- Keeps a spray tank's screw cap from getting lost.
- Datum: the centre of the cap's top face. The cap is 133 mm across and 22 mm high.
- One end turns on a 15 mm neck at the centre, under a 34 mm head that leaves 1.8 mm of height.
- The other end is held by a 3 mm cross screw, 75 mm from the cap's axis and 26.6 mm below its top. The screw spans two ears 19 mm apart.
- The cap rises 18 mm before it leaves its thread. The strap must not pull until then.
- Sun, rain, crop chemicals.
- 150 pieces a year.

EPDM stands weather and water-based sprays and bends for years. The oils and solvents in some concentrates swell it, so splashes must be rinsed off, and a swollen strap replaced. The strap is cut from uncured 1.5 mm sheet and vulcanised over a form, so it keeps an arch without a moulding tool.

Its length follows from the cap's rise. With the cap 18 mm up, the shortest way from the neck over the cap's edge to the screw is about 112 mm. The strap has about 121 mm, stored in the arch, and so it stays slack until the cap is free.

A 28 mm round end with a 15.5 mm hole turns on the neck. The band is 18 mm wide and fits between the ears. At the screw it turns back round a 4 mm eye and is bonded to itself over 10 mm, so the screw bears on a closed loop and not on a hole near an edge.

The model, in build123d:

```python
"""Cap strap."""

import math
from functools import cache
from build123d import *

GLUE = 0.1
NOSE_TOP = 402
FILLER_TOP = 427
CAP_WALL = 2.4
CAP_PANEL = 1.4
GASKET_T = 4
GASKET_SQUEEZE = 1.2
CAP_TOP = FILLER_TOP + GASKET_T - GASKET_SQUEEZE + CAP_WALL + CAP_PANEL
VENT_STEM_D = 12
STRAP_W, STRAP_T, STRAP_BEND, STRAP_ARCH = 18, 1.5, 18, [(-25, 0), (-62, 19), (-87, 3)]
STRAP_EYE, STRAP_TUCK, STRAP_LAP = 2, 45, 10  # its end is turned back round the hitch screw, and bonded
HITCH_Y = -75
HITCH_Z = 5
UP = (Align.CENTER, Align.CENTER, Align.MIN)
STRAP_END_D, STRAP_HOLE, STRAP_HITCH = 28, VENT_STEM_D + 3.5, (HITCH_Y, NOSE_TOP + HITCH_Z - CAP_TOP)


def strap_line():
    """The middle of the strap, from the vent: over an arch, round the hitch screw, and back onto itself."""
    arch, eye_r = [Vector(y, z + STRAP_T / 2) for y, z in [(0, 0), *STRAP_ARCH]], STRAP_EYE + STRAP_T / 2
    fall, tuck = Vector(STRAP_HITCH) - arch[-1], math.radians(STRAP_TUCK)
    way = fall.normalized().rotate(Axis.Z, -math.degrees(math.asin(eye_r / fall.length)))
    touch = arch[-1] + way * fall.dot(way)
    with BuildLine() as line:
        FilletPolyline(*arch, touch, radius=STRAP_BEND)
        eye = JernArc(touch, way, eye_r, 180 + STRAP_TUCK)
        slope = Line(eye @ 1, eye @ 1 + (eye % 1) * (2 * eye_r * math.cos(tuck) - STRAP_T - GLUE) / math.sin(tuck))
        back = JernArc(slope @ 1, slope % 1, eye_r, -STRAP_TUCK)
        Line(back @ 1, back @ 1 - way * STRAP_LAP)
    return line.wire()


def strap_end():
    """The round end that turns on the vent's neck."""
    with BuildSketch() as end:
        Circle(STRAP_END_D / 2)
        Circle(STRAP_HOLE / 2, mode=Mode.SUBTRACT)
    return end.sketch


@cache
def make_cap_strap():
    """Its arch stays slack until the cap is off its thread."""
    with BuildPart() as strap:
        with BuildSketch(Plane.YZ):
            trace(strap_line().edges(), STRAP_T)
        extrude(amount=STRAP_W / 2, both=True)
        Cylinder(STRAP_HOLE / 2, STRAP_T, align=UP, mode=Mode.SUBTRACT)
        extrude(strap_end(), STRAP_T)
    return strap.part


result = make_cap_strap()
```
